This part closes one end of a 690 V switch; 20,000 a year. Its inner face clamps three live terminals. Depths run outward from that face, other distances from the shaft. Live blades swing 45 degrees each way, 42 mm radius, up to 7 mm deep.

- Rotor: 34 mm journal, shoulder at 11 mm, 80 N thrust; a 21.8 mm cross continues through.
- Tie studs: M5, 33 mm above and below the shaft. Their 8 mm tubes end at 14 mm; 12.3 mm collars enter 5 mm.
- Arc chutes, front and rear, hook onto 7 mm walls: outer face 44 mm out, opening 55 mm high. They reach 11 mm deep, and 11.6 mm at their staked heads, which start 36 mm out.
- Earthed steel end plate: seats at 25 mm, 80 mm high, front edge 40 mm from the shaft. Live bars pass above and below.
- Detent, under that plate: cam 10.2 mm deep overall, 19.2 mm radius at its crests; two opposed followers, 10 mm square, springs ending 49 mm out, 260 N each.
- Cam stop: two 24-degree lugs, 24 mm radius, 6.6 mm thick, corners rounded 1 mm, stopping 45 degrees each way under 24 N m.

The part is insulation, bearing, spring guide and end stop at once, beside an arc. BMC takes the heat and holds its shape under the studs. It is compression moulded, with the parting at the floor of the chute recesses, so every cavity draws along the shaft with no slides.

The follower springs end 49 mm out and the outer wall is at 44 mm, so their guide runs toward the corners, at 48 degrees. It is 10.2 mm wide at its floor. A 3.4 mm wall separates it from the rotor's 34.3 mm bore and takes the thrust.

The stop shoulders start 19.7 mm from the shaft. At 24 N m each lug pushes with 24 / (2 x 0.0213) = 563 N, roughly 28 MPa on the 3.0 x 6.6 mm flat that remains beside its rounded corner. That is a mean: the shoulder's 1 degree of draft opens 0.12 mm across the lug's thickness, so the lug bears first on its edge nearest the guide's floor, and the pressure is higher there. BMC stands at least 120 MPa in compression, so the edge beds in until a band 563 / (3.0 x 120) = 1.6 mm wide carries the push. That takes 1.6 x tan 1° = 0.03 mm, and the stop holds.

The stud holes narrow to 5.5 mm beyond the tubes, leaving solid material under the nuts. A rim stands 9 mm past the end plate's seat at top, front and bottom, between the earthed plate and the live bars.

The part in CadQuery (millimetres):

```python
"""Left end slice. X points to the front and Y up; the shaft is at X = Y = 0.

Z = 0 is the mould's parting. The slice is drawn with its inner face down and mirrored at the end:
the finished inner face lies at Z = 16.75, and depths from it run toward -Z.
CASE_END and RIM_END count from the switch's middle pole. This slice's own pole lies 1.5 mm from the inner face,
toward the switch's middle. The bracket is the steel end plate.
"""

from math import cos, radians, sin, tan
import cadquery as cq

POLE = 40  # pitch of the poles inside the housing
THROW = 45  # from 0 to I, and from 0 to II
DRAFT, BORE_DRAFT = 1, 0.6
PLAY = 0.15
FIT = 0.1
BAR_W = 25
BAR_T = 3
ROWS = 58
EAR_FROM = 31.5
CASE, CASE_IN, CASE_TOP_R, CASE_FOOT_R = 44, 40, 10, 3  # half its height and depth, outside and inside
CASE_END, RIM_END, RIM_BACK = 66.5, 75.5, 38  # the bracket's seat, and the rim round it
CHAMBER, RECESS = 12.8, 18.25  # floors of a pole's chamber and of the recess beside its chute, from the pole
WINDOW, RECESS_FLOOR = 55, 35
ROOM, STUD_BOSS = 37, 9  # half a chamber's height and depth; half the width of the wall round a stud
STUD_AT = 33
STUDS = [(0, STUD_AT), (0, -STUD_AT)]
TUBE_D = 8
SPIGOT_D, SPIGOT_L = 12.3, 8  # collars round the tubes: they line the common terminal's hole and enter the next slice
BRACKET_H = 80
FRONT_R = 6
STUD_HOLE = 5.5
ROTOR_D = 34
ROTOR_SHOULDER, END_FLOAT = 12.5, 0.1  # from the outer pole; the contact springs take up the float
ROTOR_SEAT, BEARING_D, BEARING_L = ROTOR_D + 2 * PLAY, 43, 4.5  # the housing's bore and its boss
CROSS_HOLE = 23.4
DETENT_AT, DETENT_DEEP, DETENT_END = 48, 10.5, 49  # direction, depth and half length of their guide
CAM_LUG = 24
LUG_ANGLE = 12
CAM_CREST = (19.2, 34.5, 1)
FORK_W = 10


def polar(r, angle):
    return r * cos(radians(angle)), r * sin(radians(angle))


def mirrored(corners, sx=-1, sy=1):
    """Half an outline, closed by its mirror image."""
    return corners + [(sx * x, sy * y, r) for x, y, r in reversed(corners)]


def outline(corners):
    """A face through corners (x, y, radius)."""
    points = [c[:2] for c in corners]
    sketch = cq.Sketch().polygon(points + points[:1])
    for x, y, r in corners:
        if r:
            sketch = sketch.reset().vertices(cq.selectors.NearestToPointSelector((x, y, 0))).fillet(r)
    return sketch.reset()


def drafted(sketch, z0, z1, angle=DRAFT):
    """The sketch at z0, drawn to z1 and narrowing on its way."""
    return cq.Workplane("XY", origin=(0, 0, z0)).placeSketch(sketch).extrude(z1 - z0, taper=angle)


def cones(d, z0, z1, angle=DRAFT, centres=((0, 0),)):
    """Round pins of diameter d at z0, drawn to z1 and narrowing on their way."""
    length = abs(z1 - z0)
    cone = cq.Solid.makeCone(
        d / 2, d / 2 - length * tan(radians(angle)), length, cq.Vector(0, 0, z0), cq.Vector(0, 0, z1 - z0)
    )
    return cq.Workplane("XY").pushPoints(centres).eachpoint(lambda loc: cone.moved(loc), combine=True)


ROW_IN = (ROWS - BAR_W) / 2
CASE_OUTLINE = mirrored([(CASE, -CASE, CASE_FOOT_R), (CASE, CASE, CASE_TOP_R)])
SEAM = BAR_T / 2  # a seam lies on the left face of each terminal


def chamber():
    """The room that a slice leaves on one side of a pole: blade chamber and two chute windows."""
    window, boss = WINDOW / 2, STUD_AT - STUD_BOSS
    below = [(STUD_BOSS - 2, -boss, 3), (ROW_IN - 0.5, 3 - EAR_FROM, 2), (ROW_IN - 0.5, -ROOM, 1)]  # round the lower stud and the terminals' ears
    above = [(STUD_BOSS, ROOM, 1.5), (STUD_BOSS, boss, 8)]  # round the upper stud
    recess = drafted(
        outline([(RECESS_FLOOR, -window, 0), (CASE + 2, -window, 0), (CASE + 2, window, 0), (RECESS_FLOOR, window, 0)]),
        -SEAM,
        RECESS,
    )
    recess = recess.faces(">Z").edges(">Y").fillet(2)
    room = drafted(outline(mirrored(below + [(ROOM, -ROOM, 2), (ROOM, ROOM, 4)] + above)), -SEAM, CHAMBER)
    return room.union(recess).union(recess.mirror("YZ"))


def slice_body(z0, z1):
    """The outside of a slice, drafted both ways from its parting at z = 0."""
    return drafted(outline(CASE_OUTLINE), 0, z0).union(drafted(outline(CASE_OUTLINE), 0, z1))


def spigots(z, play=0):
    """Collars that stand down through the terminals of the seam at z; with play, their sockets."""
    return cones(SPIGOT_D + 2 * play, z + BAR_T, z + BAR_T - SPIGOT_L - 3 * play, centres=STUDS)


END_SEAT = CASE_END - POLE - RECESS  # an end slice parts at the floor of its recesses
END_FLOOR = END_SEAT - DETENT_DEEP


def detent():
    """The room of the cam and its guide, widening from its floor to the bracket's seat."""
    guide, sweep = FORK_W + 2 * FIT, THROW + LUG_ANGLE
    spread = DETENT_DEEP * tan(radians(DRAFT))
    lugs = (
        cq.Workplane("XY", origin=(0, -spread / sin(radians(sweep)), END_SEAT))
        .polyline([(0, 0), polar(POLE, 90 - sweep), (0, POLE), polar(POLE, 90 + sweep)])  # its ends stop a lug
        .close()
        .extrude(-DETENT_DEEP, taper=DRAFT)
    )
    slot = (
        cq.Workplane("XY", origin=(0, 0, END_SEAT))
        .rect(2 * (DETENT_END + spread), guide + 2 * spread)
        .extrude(-DETENT_DEEP, taper=DRAFT)
    )
    return (
        lugs.union(lugs.mirror("XZ"))
        .intersect(cones(2 * (CAM_LUG + 0.5 + spread), END_SEAT, END_FLOOR))
        .union(cones(2 * (CAM_CREST[0] + 0.5 + spread), END_SEAT, END_FLOOR))
        .union(slot)
        .rotate((0, 0, 0), (0, 0, 1), DETENT_AT)
    )


def end_slice(seam):
    """An end slice with its chamber below and its detent above; seam: where it ends, from its pole."""
    rim, top = BRACKET_H / 2 + 0.3, RIM_END - POLE - RECESS
    seat = mirrored([(CASE_IN + 0.3, rim, FRONT_R), (-CASE - 2, rim, 0)], 1, -1)
    back = mirrored([(-RIM_BACK, CASE + 2, 0), (-CASE - 2, CASE + 2, 0)], 1, -1)
    # lighten the wall under the bracket
    cores = cq.Sketch().push([(-21, 32), (21, -32)]).rect(20, 10).reset().vertices().fillet(3).reset()
    return (
        slice_body(seam - RECESS, top)
        .cut(chamber().translate((0, 0, -RECESS)))
        .cut(drafted(outline(seat), top, END_SEAT, BORE_DRAFT))
        .cut(drafted(outline(back), top, END_SEAT, BORE_DRAFT))
        .cut(detent())
        .cut(drafted(cores, END_SEAT, END_FLOOR))
        .union(cones(BEARING_D, CHAMBER - RECESS, CHAMBER - RECESS - BEARING_L))  # the rotor's bearing
        .cut(cones(ROTOR_SEAT, ROTOR_SHOULDER + END_FLOAT - RECESS, -RECESS, -BORE_DRAFT))
        .cut(cq.Workplane("XY").circle(CROSS_HOLE / 2).extrude(POLE / 2, both=True))
    )


# The tubes end here, and the wall is solid under the nuts.
case = (
    end_slice(SEAM)
    .cut(cones(TUBE_D + 2 * PLAY, END_FLOOR, -POLE, -BORE_DRAFT, STUDS))
    .cut(cones(STUD_HOLE, END_FLOOR, POLE, -BORE_DRAFT, STUDS))
    .mirror("XY")
    .cut(spigots(RECESS - SEAM, FIT))
)

result = case
```
